A toy robot's right thigh is closed by this outer shell, which also carries the leg on its hip shaft. Datum: hip axis and the leg's middle plane.
- Hip shaft: 5 mm, ending 8 mm outside the plane. Up to 100 N when a child pulls the foot; swing 12 degrees each way.
- A link's eye, 7.2 mm wide, lies 1 to 5 mm outside the plane, 15 mm ahead and 5 mm below. It must be steered onto its 4 mm pin, which ends 6 mm outside the plane, after the leg is closed. Below the eye the link, 8.5 mm wide, runs down through the knee, its middle 10.4 mm ahead of the hip axis.
- A cover plate lies on the front, on a face leaning back 12 degrees through a point 22.5 mm ahead and 15 mm below. Its two 3 mm pegs sit in the middle plane, 10 mm below and 2.5 mm above that point.
- Shin: rigid knee, 18.5 mm ahead and 49 mm below; a 5 mm post 14.5 mm under it.
- Inner shell: 4.8 mm sockets at the knee and 1.5 mm ahead, 23 mm below, with floors 1 and 2 mm inside the plane. Its 2.3 x 8 mm tapping screws reach 5.5 and 4.5 mm outside the plane.
- Black; 100,000 a year.

The hip bearing comes first. A boss of 8.6 mm reaches from the outer wall to 4 mm past the middle plane, and gives the shaft 12.3 mm of bore. The funnel, the shaft's 0.5 mm chamfer and the 0.3 mm beyond its end bear nothing, which leaves 11 mm. 100 N over 5 × 11 mm is 1.8 MPa, so plain ABS will do. The bore is blind: 2 mm of skin hides the shaft's end. A funnel at its mouth helps the shaft in.

The link's eye is shut in with the leg, and a tool must reach it there. I cut a window 9.6 mm long in the sloping front face, where the cover plate hides it afterwards. It must stay clear behind the plate: at one end of the swing the eye runs 1.5 mm into it. Two thin posts hold the eye in front of its pin, and a rib 0.3 mm beside the link keeps it from buckling outward.

The knee disc, its block and a tongue are moulded on, so the shin closes round them; the tongue takes the shin's post. Two bosses receive screws from the inner side. Walls are 1.8 mm, and everything draws square to the middle plane, the half-round peg holes too, as they lie in the parting.

The part in build123d (millimetres):

```python
"""Right thigh outer.

u (x) runs backward from the hip axis, v (y) up from the floor, with the hip axis at v = 141, and h (z) from the leg's middle plane.
The shell is drawn with its outside toward +h and mirrored at the end, so the finished part's outside points to -h.
What is drawn for INNER, with its crank and motor leads, belongs to the mating shell.
"""

import math
from dataclasses import dataclass
from functools import cache
from build123d import *

WALL = 1.8
DRAFT = 1.2  # degrees, on shells
RIB_DRAFT = 0.6  # degrees, on bosses, ribs and bores
SHUT_OFF = 3  # degrees, where steel shuts on steel
CORNER_R, ROOT_R = WALL / 2, WALL / 4  # inside corners between walls, and at the roots of ribs and bosses
GAP = 0.15  # between shells that hold each other
GLUE = 0.05  # cement line
PLAY = 0.2  # running fits of mouldings, on the diameter
PIVOT_PLAY = 0.1  # the same at hips and links, whose play lets the body lean
LEAD_IN = 0.5
LINE_W, LINE_DEPTH = 0.6, 0.3  # panel lines
ANKLE_Z, LEG = 41, 100
HIP_Z = ANKLE_Z + LEG
FOOT_X, LEG_X = 40, 37  # parting planes of foot and leg
KNEE = (-18.5, 92)
HIP_SWING = 12
OUTER, INNER = 1, -1


@dataclass(frozen=True, eq=False)
class Block:
    """A drafted lump of a shell. It stands on the parting plane inside its outline, and is trimmed by all that follows."""

    outline: list  # corners (u, v)
    height: object  # a number, or three points (u, v, h) of a slanted crown
    bevel: object = None  # (inward, downward) round the crown, or {edge: (inward, downward)}
    facets: tuple = ()  # three points each
    balls: tuple = ()  # (centre, radius)
    drums: tuple = ()  # (point, direction, radius)
    crowns: tuple = ()  # rows of points on a flowing face
    base: float = 0
    hollow: bool = True
    draft: float = DRAFT


def rectangle(u0, u1, v0, v1):
    return [(u0, v0), (u1, v0), (u1, v1), (u0, v1)]


def polar(radius, angle, centre=(0, 0)):
    return centre[0] + radius * math.cos(math.radians(angle)), centre[1] + radius * math.sin(math.radians(angle))


THIGH_FACE, THIGH_SLOPE = (-22.5, 126), 12  # the face that takes the thigh plate
THIGH_H, KNEE_R, KNEE_H = 17.3, 11, 16.3
THIGH_OUTLINE = [polar(-21, 90 - THIGH_SLOPE, THIGH_FACE), (6, 106), (9, 130), (11, 143), (9.5, 150), (5, 154), (-1, 155), (-8, 153.5), polar(21.5, 90 - THIGH_SLOPE, THIGH_FACE)]
THIGH_TOP = {4: (5, 6), 5: (6, 6.5), 6: (6, 6.5), 7: (5, 6)}
THIGH = {OUTER: Block(THIGH_OUTLINE, [(0, 147, 9.6), (-20, 147, 9.6), (0, 106, 14.6)], {0: (1.5, 1.5), 1: (3, 3), 2: (3, 3), 3: (3, 3), **THIGH_TOP}),
         INNER: Block(THIGH_OUTLINE, THIGH_H, {0: (1.5, 1.5), 1: (3, 3), 2: (2.5, 3), 3: (2, 3), **THIGH_TOP})}
KNEE_BLOCKS = [Block([(-33, 86), (0.5, 86), (2.5, 114), (-18, 114), (-33, 97)], 12.5, {4: (2.5, 3)}, draft=SHUT_OFF),  # it leans as its seat in the shin does
               Block([(-25, 72), (-1, 72), (-1, 92), (-25, 92)], 9),  # tongue in the shin
               Block(rectangle(-33.9, -32, 90.5, 93.5), 9, (0.6, 0.6), hollow=False)]  # band across the knee
PILOT_R, CLEAR_R, WELL_R, BOSS_R, WELL_BOSS_R, WELL_FLOOR, SPIGOT = 0.9, 1.25, 2.55, 2.3, 3.8, 1.5, 1
THIGH_SCREWS = [(*KNEE, SPIGOT), (-1.5, 118, 2)]
PEG_R = 1.5
LINK_OFFSET = (-15, -5)  # of the link's pivots from hip and ankle: as far ahead as the thigh has room
LINK_FOOT, LINK_TOP = ((LINK_OFFSET[0], z + LINK_OFFSET[1]) for z in (ANKLE_Z, HIP_Z))
LINK_T = 4
LINK_GUIDES, LINK_STAY = [(-17.8, 127.3), (-7.6, 130.7)], (-10.5, 104)  # two posts keep its eye before the pin; two ribs keep it from buckling
HIP_SHAFT_D = 5
HIP_SHAFT_L = 90
LINK_PIN_D = 4
TONGUE_POST = (-18.5, 77.5)
HIP_BOSS = (4.3, -4)
STOP_L = 6
THIGH_GRIP = (-8.5, 124, 7)
HIP_R = 6.5
CRANK_SPIGOT, CRANK_PEG, CRANK_PEG_R, CRANK_PEG_L = (4.5, 4.5), (-9.5, 0.3), 2.8, 3.5  # the spigot: radius, length; a motor's plug passes through its socket
LEAD_WAY, LEAD_WAY_W = 35, 2.2  # the keyway for a motor's leads: its angle, its width
PLATE_PEGS = [(0, -10), (0, 2.5)]
LINK_WINDOW = (8, 17.6, 6.1)  # in the face under the thigh plate, for the link's eye: from, to, height
WIRE_D = 0.9


def convex(planes):
    """The solid behind all planes (outward normal, distance from the origin)."""
    faces = []
    for normal, distance in planes:
        plane = Plane(normal * distance, z_dir=normal)
        corners = [plane.origin + plane.x_dir * u + plane.y_dir * v for u, v in rectangle(-900, 900, -900, 900)]
        corners = [tuple(c) for c in corners]
        for other, limit in planes:
            if other is not normal and corners:
                nx, ny, nz = other
                over = [nx * x + ny * y + nz * z - limit for x, y, z in corners]
                kept = []
                for a, b, p, q in zip(corners, corners[1:] + corners[:1], over, over[1:] + over[:1]):
                    kept += [a] * (p <= 0) + ([tuple(s + (t - s) * p / (p - q) for s, t in zip(a, b))] if p * q < 0 else [])
                corners = kept
        corners = [a for a, b in zip(corners, corners[1:] + corners[:1]) if math.dist(a, b) > 1e-5]
        if len(corners) > 2:
            faces.append(Face(Wire.make_polygon(corners)))
    return Solid(Shell(faces))


def outward(outline):
    """The outward normal of each edge of an outline."""
    edges = list(zip(outline, outline[1:] + outline[:1]))
    way = math.copysign(1, sum(a[0] * b[1] - a[1] * b[0] for a, b in edges))
    return [Vector(b[1] - a[1], a[0] - b[0]).normalized() * way for a, b in edges]


def grown(outline, by):
    normals = outward(outline)
    return [tuple(Vector(corner) + (a + b) * (by / (1 + a.dot(b))))[:2] for corner, a, b in zip(outline, normals[-1:] + normals[:-1], normals)]


def bearing_of(a, b):
    return math.degrees(math.atan2(b[1] - a[1], b[0] - a[0]))


def tan(degrees):
    return math.tan(math.radians(degrees))


def flowing(points, wall, reach=-90):
    """All that lies under a smooth face through rows of points, moved in by wall; with a positive reach, all that lies over it."""
    face = Face.make_surface_from_array_of_points(points, tol=0.02, min_deg=3, max_deg=3)
    if wall:
        steps = [k / 12 for k in range(13)]
        way = wall * math.copysign(1, face.normal_at(0.5, 0.5).Z)
        face = Face.make_surface_from_array_of_points([[face.position_at(s, t) - face.normal_at(s, t) * way for t in steps] for s in steps], tol=0.02, min_deg=3, max_deg=3)
    return Solid.extrude(face, (0, 0, reach))


def rod(start, way, length, radius):
    """A round bar; its seam lies at the bottom."""
    way = Vector(way).normalized()
    return Solid.make_cylinder(radius, length, Plane(start, z_dir=way, x_dir=(0, 0, -1) if abs(way.Z) < 1e-9 else None))


@cache
def lump(block, wall=0, lean=(0, 0)):
    """The solid of a block. With wall: the room inside it, which runs 1 past the parting; a negative wall gives room round it."""
    def facet(points):
        a, b, c = (Vector(u, v, h + lean[0] + lean[1] * v) for u, v, h in points)
        normal = (b - a).cross(c - a).normalized()
        normal = normal * math.copysign(1, normal.Z)
        return normal, normal.dot(a) - wall

    crown = block.height if isinstance(block.height, list) else [(u, v, block.height) for u, v in ((0, 0), (1, 0), (0, 1))]
    up = (Vector(crown[1]) - Vector(crown[0])).cross(Vector(crown[2]) - Vector(crown[0]))
    on_crown = lambda p, down: (p.X, p.Y, up.dot(Vector(crown[0]) - p) / up.Z - down)
    planes = [facet(crown), *map(facet, block.facets), (Vector(0, 0, -1), bool(wall) - block.base)]
    for k, out in enumerate(outward(block.outline)):
        a, b = Vector(block.outline[k]), Vector(block.outline[(k + 1) % len(block.outline)])
        normal = (out + Vector(0, 0, tan(block.draft))).normalized()
        planes.append((normal, normal.dot(a + Vector(0, 0, block.base)) - wall))
        if bevel := block.bevel.get(k) if isinstance(block.bevel, dict) else block.bevel:
            planes.append(facet([on_crown(a, bevel[1]), on_crown(b, bevel[1]), on_crown(a - out * bevel[0], 0)]))
    solid = convex(planes)
    for centre, radius in block.balls:
        solid &= Solid.make_sphere(radius - wall, Plane(centre, x_dir=(0, 0, -1), z_dir=(0, 1, 0)))
    for point, way, radius in block.drums:
        solid &= cone(point[:2], radius - wall, -2, 60, -DRAFT) if way[2] else rod(Vector(point) - Vector(way) * 300, way, 600, radius - wall)
    for points in block.crowns:
        solid -= flowing(points, wall, 90)
    return solid


def form(blocks, wall=0, lean=(0, 0)):
    return [lump(block, wall, lean) for block in blocks if block.hollow or wall <= 0]


def rooms(blocks, lean=(0, 0)):
    """The rooms inside the hollow blocks, with their corners rounded."""
    return [core.solid().offset_3d(None, CORNER_R) for core in form(blocks, WALL + CORNER_R, lean)]


def cone(at, radius, h0, h1, draft=0):
    """A round feature from h0, where it has the radius, to h1; it widens on the way by the draft."""
    plane, length = Plane((*at, h0), x_dir=(0, -1, 0), z_dir=(0, 0, h1 - h0)), abs(h1 - h0)
    return Solid.make_cone(radius, radius + length * tan(draft), length, plane) if draft else Solid.make_cylinder(radius, length, plane)


def prism(outline, h0, h1, draft=0):
    """An outline drawn from h0 to h1; it widens on the way by the draft."""
    low, high = ([(u, v, h) for u, v in corners] for corners, h in ((outline, h0), (grown(outline, abs(h1 - h0) * tan(draft)), h1)))
    sides = [[low[k - 1], low[k], high[k], high[k - 1]] for k in range(len(low))]
    return Solid(Shell([Face(Wire.make_polygon(corners)) for corners in (low, high, *sides)]))


def fused(solids):
    first, *rest = solids
    return first.fuse(*rest) if rest else first


def rib(u0, u1, v0, v1, tip=0):
    return prism(rectangle(min(u0, u1), max(u0, u1), v0, v1), tip, tip + 50, RIB_DRAFT)


def rooted(block, feature):
    """A boss or rib, with the patch of the block's wall that its root is rounded into."""
    box = feature.bounding_box()
    tip = max(box.min.Z, 0)
    wall = prism(grown(rectangle(box.min.X, box.max.X, box.min.Y, box.max.Y), 1.5), tip, tip + 70) - lump(block, WALL - 0.02)
    whole = (wall + feature).solid()
    return whole.fillet(ROOT_R, [edge for edge in new_edges(wall, feature, combined=whole) if edge.center().Z > tip + 0.01])


def rounded(room, end, radius):
    """A room whose lower (0) or upper (-1) end meets its sides in a radius."""
    return room.solid().fillet(radius, room.faces().sort_by(Axis.Z)[end].edges())


def round_room(at, radius, height, corner=CORNER_R):
    """The room inside a drum that stands on the parting plane."""
    return rounded(cone(at, radius, -1, height, -DRAFT), -1, corner)


def notch(outline, height, draft=RIB_DRAFT):
    """An opening in the rim, formed by the core; the outline is that of its far end."""
    return prism(outline, height, -1, draft)


def tube(at, radius, bore, tip, depth=16, root=None):
    """A boss from its tip to the wall, cored from the tip. root: the block whose wall it is rounded into."""
    boss = cone(at, radius, tip, tip + 50, RIB_DRAFT)
    return (rooted(root, boss) if root else boss) - cone(at, bore, tip, tip + depth, -RIB_DRAFT)


def screw_bosses(screws, wells, journal=False):
    """The bosses of one half. With journal, the first pair is also the pin of a joint."""
    if wells:
        return [cone((u, v), WELL_BOSS_R, joint - SPIGOT, 60, RIB_DRAFT) - cone((u, v), BOSS_R + 0.1, joint - SPIGOT, joint) for u, v, joint in screws]
    bosses = [tube((u, v), BOSS_R, PILOT_R, -joint) for u, v, joint in screws]
    if journal:
        u, v, joint = screws[0]
        bosses[0] += cone((u, v), WELL_BOSS_R, SPIGOT + GAP - joint, 60, RIB_DRAFT) - cone((u, v), BOSS_R - 0.5, -20, 60)
    return bosses


def lead_grip(u, v, tip):
    """A rib with a narrowing slot, into which two leads are pressed."""
    return rib(u - 2.2, u + 2.2, v - 0.6, v + 0.6, tip) - prism(rectangle(u - WIRE_D / 2 - 0.05, u + WIRE_D / 2 + 0.05, v - 2, v + 2), tip, tip + 3.5, -2)


def screw_wells(screws, more=0):
    return [cone((u, v), WELL_R + more, joint + WELL_FLOOR - more, 60, RIB_DRAFT) for u, v, joint in screws]


def screw_holes(screws):
    return [*screw_wells(screws), *(cone((u, v), CLEAR_R, joint - SPIGOT, joint + WELL_FLOOR + 1) for u, v, joint in screws)]


def hollow_out(room, features=()):
    """Takes the room out of the part being built, and leaves bosses and ribs standing in it, also where they reach past the parting."""
    room = fused(room)
    add(room.cut(*features) if features else room, mode=Mode.SUBTRACT)
    if tall := [feature for feature in features if feature.bounding_box().min.Z < -1e-3]:
        beyond = Solid.make_box(400, 600, 60, Plane((-200, -200, -60)))
        add([solid for feature in tall for solid in (feature & beyond).solids()])


def cut(tools):
    add([solid for tool in tools for solid in tool.solids()], mode=Mode.SUBTRACT)


def arc_slot(centre, pin_at, half_swing, half_width, h0, h1, draft=0):
    """The way of a pin that swings about the centre; it widens from h0 to h1 by the draft."""
    radius, angle = math.dist(centre, pin_at), bearing_of(centre, pin_at)
    ends = [polar(radius, angle + way * half_swing, centre) for way in (-1, 1)]
    wedge = prism([centre, *(polar(2 * radius, angle + way * half_swing, centre) for way in (-1, 1))], h0, h1)
    band = (cone(centre, radius + half_width, h0, h1, draft) - cone(centre, radius - half_width, h0, h1, -draft)) & wedge
    return fused([band, *(cone(end, half_width + 0.02, h0, h1, draft) for end in ends)])


def keyway(centre, angle, start, end, width):
    return [polar(aside, angle + 90, polar(out, angle, centre)) for out, aside in rectangle(start, end, -width / 2, width / 2)]


def funnel(at, radius, mouth, way):
    """The lead-in of a bore that runs from its mouth toward +h or -h."""
    return cone(at, radius + LEAD_IN, mouth, mouth + way * (LEAD_IN + 0.1), -45)


HIP = (0, HIP_Z)


def thigh_form(side, wall=0):
    return [*form([THIGH[side], *KNEE_BLOCKS], wall), cone(KNEE, KNEE_R - wall, -bool(wall), KNEE_H - wall, -DRAFT)]


PEG_SOCKET = (CRANK_PEG[0], HIP_Z + CRANK_PEG[1])


def thigh_openings(side):
    """Ways for the link, the shin's post and the plate's pegs; inside, the crank's socket with its keyway, and the arc whose ends stop the leg."""
    tongue, forward = KNEE_BLOCKS[1], (*polar(1, 180 - THIGH_SLOPE), 0)
    openings = [notch(rectangle(-15.6, -3.5, 68, 75), tongue.height - WALL - 0.2, SHUT_OFF), cone(TONGUE_POST, 2.58, tongue.height - 3, tongue.height + 0.1),
                *(rod(Vector(polar(v, 90 - THIGH_SLOPE, THIGH_FACE)) - Vector(forward) * 2.5, forward, 4, PEG_R + GLUE) for _, v in PLATE_PEGS)]
    if side == OUTER:
        return openings + [notch(keyway(THIGH_FACE, 90 - THIGH_SLOPE, *LINK_WINDOW[:2], 2 * WALL + 1), LINK_WINDOW[2], SHUT_OFF)]
    top = THIGH_H + 0.2
    return openings + [arc_slot(HIP, LINK_TOP, HIP_SWING - 0.4, (LINK_PIN_D + PLAY) / 2, top, -1, RIB_DRAFT), cone(HIP, CRANK_SPIGOT[0] + PIVOT_PLAY / 2, top, 10, RIB_DRAFT),
                       prism(keyway(HIP, LEAD_WAY, 3, HIP_R + 0.2, LEAD_WAY_W), top, 10, RIB_DRAFT)]


def peg_socket(more=0):
    return cone(PEG_SOCKET, CRANK_PEG_R + 0.02 + more, THIGH_H - CRANK_PEG_L - 0.1 - more, THIGH_H + 1, RIB_DRAFT)


def thigh_bosses(side):
    """The hip shaft bears in the outer half, beside the link; the inner half takes the crank and the stop, and grips the leads."""
    u, v = LINK_STAY
    bosses = [*screw_bosses(THIGH_SCREWS, side == INNER), rib(u - 2.5, u + 2.5, v - 0.6, v + 0.6, side * (FOOT_X - LEG_X) + LINK_T / 2 + 0.3)]
    if side == OUTER:
        (radius, tip), bore, floor = HIP_BOSS, (HIP_SHAFT_D + PIVOT_PLAY) / 2 - 0.02, HIP_SHAFT_L / 2 + 0.3 - LEG_X
        return bosses + [cone(HIP, radius, tip, 40, RIB_DRAFT).cut(cone(HIP, bore, floor, tip, RIB_DRAFT), funnel(HIP, bore + 0.1, tip, 1)), *(cone(at, 1.2, 0.5, 20, RIB_DRAFT) for at in LINK_GUIDES)]
    return bosses + [cone(HIP, CRANK_SPIGOT[0] + 1.6, THIGH_H - CRANK_SPIGOT[1] - 0.2, 40, RIB_DRAFT), peg_socket(1.5), cone(PEG_SOCKET, BOSS_R, 5, 20, RIB_DRAFT),
                     arc_slot(HIP, LINK_TOP, HIP_SWING, LINK_PIN_D / 2 + 2.2, THIGH_H - STOP_L, 20, RIB_DRAFT), lead_grip(*THIGH_GRIP)]


@cache
def thigh_half(side):
    with BuildPart() as half:
        add(thigh_form(side))
        cut([cone(KNEE, KNEE_R + 1, KNEE_H - 0.8, KNEE_H + 1) - cone(KNEE, KNEE_R - 0.6, KNEE_H - 0.8, KNEE_H + 1, -45)])
        if side == OUTER:
            cut([prism(rectangle(KNEE[0] - 9, KNEE[0] + 9, KNEE[1] - LINE_W / 2, KNEE[1] + LINE_W / 2), KNEE_H - LINE_DEPTH, KNEE_H + 1)])
        hollow_out([*rooms([THIGH[side], *KNEE_BLOCKS]), round_room(KNEE, KNEE_R - WALL, KNEE_H - WALL)], thigh_bosses(side))
        cut(thigh_openings(side) + ([*screw_holes(THIGH_SCREWS), peg_socket(), cone(PEG_SOCKET, PILOT_R, 4, THIGH_H, -RIB_DRAFT)] if side == INNER else []))
    return half.part


part = thigh_half(OUTER)

result = mirror(part, Plane.XY)
```
